A driverless floor scrubber needs a front bumper that carries its contact sensor and survives rental use.

All positions are from the floor under the front caster's swivel axis.

- The caster's wheel sweeps a circle of 82 mm radius, up to 100 mm high.
- Chassis shelf: top 202 mm high, tapped M5 at 53 mm ahead, 110 mm to each side.
- Nose cover flange: underside 268 mm high, with screw holes 83 mm behind, 270 mm to each side. The bumper's ends share those screws.
- A laser scanner 13 mm ahead needs heights from 205 to 268 mm open, to 95° on each side.
- A safety edge, 24 mm high, is glued along the foot of the face; its lead goes inside on the left.
- Two 18 mm ultrasonic sensors sit 150 mm high, 190 mm to each side.
- No more than 120 mm ahead and 610 mm wide.
- 300 a year.

The scanner's view splits the front of the machine, so the bumper may reach the nose cover only at its ends. It is a band from 65 to 205 mm high with a flat top, and behind the scanner's view a post rises at each end to 268 mm and takes the shared screw. Two more screws hold the top to the shelf.

The face stands 95 mm ahead of the caster's axis. With a 3 mm wall that leaves about 10 mm to the swinging wheel. It is crowned on a 520 mm radius with 130 mm corners, so it glances off racking, and the safety edge can follow it without a kink.

Behind the front ledge the top is routed open for the chassis. There are 18 mm holes for the sensors and a 14 mm one for the lead.

ABS, vacuum formed on one tool, keeps a broken bumper cheap to replace. The open back allows a draft of only 1.5°.

CAD program (FreeCAD, mm):

```python
"""Bumper.

The solid stands on its foot: z = 0 is 65 mm above the floor, and x = 0 is 595 mm behind the front caster's swivel axis.
+x is the rear and -y the left side. The heights in the constants and in the places of screws, sensors and lead are from the floor.
"""

import math
import FreeCAD as App
import Part
from FreeCAD import Vector

LEFT, DOWN, UP = Vector(0, -1, 0), Vector(0, 0, -1), Vector(0, 0, 1)
SIDES = (-1, 1)
CLEAR = {3: 3.4, 4: 4.5, 5: 5.5, 6: 6.6, 8: 9, 12: 12.5}
COVER_T = 3
SCRAP = 10
NOSE_DRAFT = 1.5  # the nose's covers are open at the back, and need less
BAND_Y = 298
BAND_Z = (268, 335, 516)
BUMPER_X, BUMPER_R, BUMPER_Z, BUMPER_END = -690, 520, (65, 205), -488
SONAR_Y, SONAR_Z, SONAR_D = 190, 150, 18
RIGGER_Z = BAND_Z[0] + COVER_T


def tan(angle):
    return math.tan(math.radians(angle))


def polar(radius, angle, z=0):
    return Vector(radius * math.cos(math.radians(angle)), radius * math.sin(math.radians(angle)), z)


def outline(points, inset=0):
    """A face through corners (u, v) or (u, v, radius), with its sides moved to their left by inset."""
    corners = [Vector(p[0], p[1], 0) for p in points]
    bends = []
    for k, p in enumerate(points):
        a = (corners[k] - corners[k - 1]).normalize()
        b = (corners[(k + 1) % len(points)] - corners[k]).normalize()
        turn = math.atan2(a.cross(b).z, a.dot(b))
        corner = corners[k] + Vector(-a.y - b.y, a.x + b.x, 0) * (inset / (1 + a.dot(b)))
        if len(p) > 2:
            side = math.copysign(1, turn)
            radius = p[2] - inset * side
            run = radius * abs(math.tan(turn / 2))
            start, end = corner - a * run, corner + b * run
            centre = start + Vector(-a.y, a.x, 0) * (side * radius)
            middle = centre + (corner - centre).normalize() * radius
            bends.append((start, middle, end))
        else:
            bends.append((corner,))
    edges = []
    for k, bend in enumerate(bends):
        if (bend[0] - bends[k - 1][-1]).Length > 1e-6:
            edges.append(Part.LineSegment(bends[k - 1][-1], bend[0]).toShape())
        if len(bend) == 3:
            edges.append(Part.Arc(*bend).toShape())
    return Part.Face(Part.Wire(edges))


def both_sides(half):
    """A whole outline from its half at negative v."""
    return [*half, *((p[0], -p[1], *p[2:]) for p in reversed(half))]


def bow(front, half, crown, corner, back, inset, z):
    """A plan with a crowned front, round corners and straight flanks."""
    front, half, crown, corner = front + inset, half - inset, crown - inset, corner - inset
    a = math.asin((half - corner) / (crown - corner))
    x1, y1 = front + crown * (1 - math.cos(a)), crown * math.sin(a)
    x2 = front + crown - (crown - corner) * math.cos(a)
    m = math.radians(135) - a / 2
    xm, ym = x2 + corner * math.cos(m), half - corner + corner * math.sin(m)
    return Part.Wire([
        Part.LineSegment(Vector(back, half, z), Vector(x2, half, z)).toShape(),
        Part.Arc(Vector(x2, half, z), Vector(xm, ym, z), Vector(x1, y1, z)).toShape(),
        Part.Arc(Vector(x1, y1, z), Vector(front, 0, z), Vector(x1, -y1, z)).toShape(),
        Part.Arc(Vector(x1, -y1, z), Vector(xm, -ym, z), Vector(x2, -half, z)).toShape(),
        Part.LineSegment(Vector(x2, -half, z), Vector(back, -half, z)).toShape(),
        Part.LineSegment(Vector(back, -half, z), Vector(back, half, z)).toShape(),
    ])


def drill(point, way, d, depth):
    """A hole's cylinder, that goes in against way."""
    way = Vector(way).normalize()
    return Part.makeCylinder(d / 2, depth + 2, point - way * depth, way)


def bumper_plan(inset, z):
    """The plan as it stands at height z of a form."""
    return bow(BUMPER_X, BAND_Y, BUMPER_R, 130, BUMPER_END + 40, inset + z * tan(NOSE_DRAFT), z)


def bumper_form(inset):
    """A band with a flat top, and a ridge across its back, of which the trim leaves a post at each end."""
    top, post = BUMPER_Z[1] - BUMPER_Z[0], BAND_Z[0] - BUMPER_Z[0]
    body = Part.makeLoft([bumper_plan(inset, z) for z in (-SCRAP, post + 10)], True, True)
    side = outline([(-800, -50), (-400, -50), (-400, post), (-530, post, 10), (-540, top, 16), (-800, top)], inset)
    side.rotate(Vector(0, 0, 0), Vector(1, 0, 0), 90)
    side.translate(Vector(0, 400, 0))
    body = body.common(side.extrude(Vector(0, -800, 0))).Solids[0]
    # the rim of the top, without the straight lines across it
    rim = [e for e in body.Edges
           if e.CenterOfMass.z > top - 10 and e.CenterOfMass.x < BUMPER_END + 39 and e.BoundBox.XLength > 0.1]
    return body.makeFillet(8 - inset, rim)


BUMPER_TRIM = both_sides([(-636, -170, 12), (-590, -222, 12), (BUMPER_END + 20, -222, 12)])
SONAR_ANGLE = math.degrees(math.asin(SONAR_Y / BUMPER_R))


def bumper_holes(depth):
    holes = []
    for s in SIDES:
        holes.append(drill(Vector(-648, s * 110, BUMPER_Z[1]), UP, CLEAR[5], depth))
        holes.append(drill(Vector(-512, s * 270, RIGGER_Z - 2 * COVER_T), DOWN, CLEAR[5], depth))
        angle = 180 - s * SONAR_ANGLE
        sonar = Vector(BUMPER_X + BUMPER_R, 0, 0) + polar(BUMPER_R - (SONAR_Z - BUMPER_Z[0]) * tan(NOSE_DRAFT), angle, SONAR_Z)
        holes.append(drill(sonar, polar(1, angle, tan(NOSE_DRAFT)), SONAR_D, depth))
    holes.append(drill(Vector(-508, -BAND_Y, BUMPER_Z[0] + 12), LEFT, 14, depth))
    return [hole.translated(Vector(0, 0, -BUMPER_Z[0])) for hole in holes]


# The sheet over its tool, trimmed at the rim and the back
bumper = bumper_form(0).cut(bumper_form(COVER_T))
bumper = bumper.common(Part.makeBox(BUMPER_END + 800, 800, 300, Vector(-800, -400, 0)))

trim = outline(BUMPER_TRIM)
trim.translate(Vector(0, 0, 100))
bumper = bumper.cut(trim.extrude(Vector(0, 0, 200)))

for hole in bumper_holes(COVER_T + 2):
    bumper = bumper.cut(hole)

result = bumper
Part.show(result)
```
